At each arm tip of a cargo drone, two of these close round the metal mount that carries one motor above and one below. They keep rain and knocks off the wiring. Measure from the point midway between the motors: z along their axis, x outward along the arm, y to the side. The mount offers M4 threads in posts whose faces lie at y = 26 mm, at (x, z) = (−47, ±39) and (56, 0). The motors' feet reach y = 31 where |x| is under 32 and |z| over 37. Their spinning rings, 112 mm across, start at |z| = 65. A round arm socket, 56 mm thick, enters from −x. At x = −72 a motor controller's end face sends out leads through 14 mm holes at y = 43, z = ±8.6.

The cover carries no flight load, so it needs toughness and a shape that clears the wiring. I mould it in PC-ABS with a 2 mm wall.

A barrel of 78 mm radius goes round the mount and leaves space for the thick motor leads to turn. It narrows toward each motor and ends at |z| = 62, about 3 mm short of the spinning ring. A rectangular neck reaches x = −71.5, close to the controller, with one notch for both the arm socket and the leads.

The screw seats are sunk in wells down to the mount's posts, so short M4 screws clamp 2 mm of plastic directly against metal. The part leaves the mould sideways, along y. The motor openings and the neck's end therefore slope by 1°, which lets the core close them off without slides. It is symmetrical above and below, so the same half turns over to fit the other side.

CAD program (CadQuery, mm):

```python
"""Casing half."""

import math
import cadquery as cq

DEEP_DRAFT = 1
COVER_WALL = 2
CLEAR = {3: 3.4, 4: 4.5, 5: 5.5, 6: 6.6}  # ISO 273 medium holes
MOUNT_HALF = 26
CASING = ((78, 26), (73, 44), (57, 62))  # radius, height
CASING_NECK = (-71.5, 60, 30)
CASING_SCREWS = ((-47, 39), (-47, -39), (56, 0))


def tan(a):
    return math.tan(math.radians(a))


def drafted(x0, x1, half, height, r=0):
    """A block standing on the XZ plane, narrowing along +Y by the draft angle."""
    sketch = cq.Sketch().rect(2 * half, x1 - x0)
    if r:
        sketch = sketch.vertices().fillet(r)
    return (
        cq.Workplane("ZX", origin=((x0 + x1) / 2, 0, 0))
        .placeSketch(sketch)
        .extrude(height, taper=DEEP_DRAFT)
    )


def turned(*profile):
    """A profile of (radius, height) revolved about Y."""
    return cq.Workplane("XY").polyline(profile).close().revolve(360, (0, 0, 0), (0, 1, 0))


def wells(body, spots, floor, top, skin, d=9.5, hole=CLEAR[4]):
    """Sunk screw seats in a cover, clipped by its skin."""
    flare = (top - floor) * tan(DEEP_DRAFT)
    seat = floor + COVER_WALL
    for x, y in spots:
        boss = turned((0, floor), (d / 2 + 1.6, floor), (d / 2 + 1.6 + flare, top), (0, top))
        body = body.union(boss.translate((x, 0, -y)).intersect(skin))
        bore = turned((0, floor), (hole / 2, floor), (hole / 2, seat), (d / 2, seat), (d / 2 + flare, top), (0, top))
        body = body.cut(bore.translate((x, 0, -y)))
    return body


def casing_body(wall=0):
    """The barrel with its neck; with a wall, the room inside, which is open toward both motors."""
    (r0, z0), (r1, z1), (r2, z2) = CASING
    x, y, z = CASING_NECK
    half = [(r0 - wall, z0 - wall / 8), (r1 - wall, z1 - wall / 2), (r2 - 1.35 * wall, z2 + 0.2), (0, z2 + 0.2)]
    barrel = (
        cq.Workplane("XZ")
        .polyline(half + [(r, -h) for r, h in half[::-1]])
        .close()
        .revolve(360, (0, 0, 0), (0, 1, 0))
        .rotate((0, 0, 0), (0, 0, 1), -90)
    )
    neck = drafted(x + wall, 0, z - wall, y - wall, 5 - wall)
    return barrel.intersect(drafted(x + wall, 100, z2, r0 + 2)).union(neck)


def casing_notch():
    """For the mount's socket and the controller's wires."""
    half = [(-1, 28.2), (7, 27.8), (14, 26), (28, 19), (CASING_NECK[1] - 6, 17)]
    return (
        cq.Workplane("YZ", origin=(CASING_NECK[0] - 1, 0, 0))
        .polyline(half + [(y, -z) for y, z in half[::-1]])
        .close()
        .extrude(5)
    )


casing = casing_body().cut(casing_body(COVER_WALL)).cut(casing_notch())
result = wells(casing, CASING_SCREWS, MOUNT_HALF, CASING[0][0], casing_body(COVER_WALL / 2))
```
